- Seals the door of a wafer pod against its frame, over and over, without shedding particles.
- Datum: the door's inner face and its outline, 365 x 307 mm with 20 mm corners.
- Groove in that face: 4 mm deep, 4 mm wide at its floor and 4.1 mm at its mouth. Its outer wall is 4.5 mm inside the outline.
- Frame: a flat shoulder, 1.5 mm from the inner face when the door is latched. It spans the width from the groove to the outline.
- Under purge at 10 mbar the door can lift another 0.85 mm, and the seal must hold.
- The latches have little force to spare, so closing must be soft.
- Replaced by hand, without glue. Washed, and dried at 70 °C.
- One per pod: 50,000 a year.

A soft seal that tolerates 0.85 mm of lift should bend, since a solid cord squeezed that far would need strong latches. I use a lip on a thick foot, moulded as one endless ring in TPE.

The lip leans outward and reaches 3 mm from the door's face when free. The shoulder is at 1.5 mm, so the lip bends back 1.5 mm. If the door lifts 0.85 mm, 0.65 mm of bend remains. The lip is about 1.1 mm thick at its root and 0.6 mm at its edge, which keeps the closing force low.

The foot is 4.4 mm wide in a 4 mm groove, so 0.2 mm of grip on each side holds it without glue and a hand can still pull it out. Its inner side is bevelled towards the mouth.

The sealing side lies wholly in one half of the mould, so no flash crosses it.

The part in build123d (millimetres):

```python
"""Gasket. A foot that grips in the groove, and a thin lip, drawn free, that bends outward on the frame's shoulder."""

from build123d import *

DOOR_W = 365
DOOR_H = 307
DOOR_R = 20
BACK_Y = 142
SHOULDER_Y = 140.5
GROOVE_IN, GROOVE_W, GROOVE_D, SQUEEZE, FOOT_GRIP = 4.5, 4, 4, 1.5, 0.2

reach = BACK_Y - SHOULDER_Y + SQUEEZE
with BuildPart() as part:
    with BuildSketch(Plane.XZ), Locations((DOOR_W / 2 - GROOVE_IN, 0)):
        Polygon((FOOT_GRIP, GROOVE_D), (-GROOVE_W - FOOT_GRIP, GROOVE_D), (-GROOVE_W - FOOT_GRIP, 2), (-1.7, 0), (2, -reach), (3, -reach), (FOOT_GRIP, -0.1), align=None)
    with BuildSketch(mode=Mode.PRIVATE) as outline:
        RectangleRounded(DOOR_W, DOOR_H, DOOR_R)
    sweep(path=outline.wire())

result = part.part
```
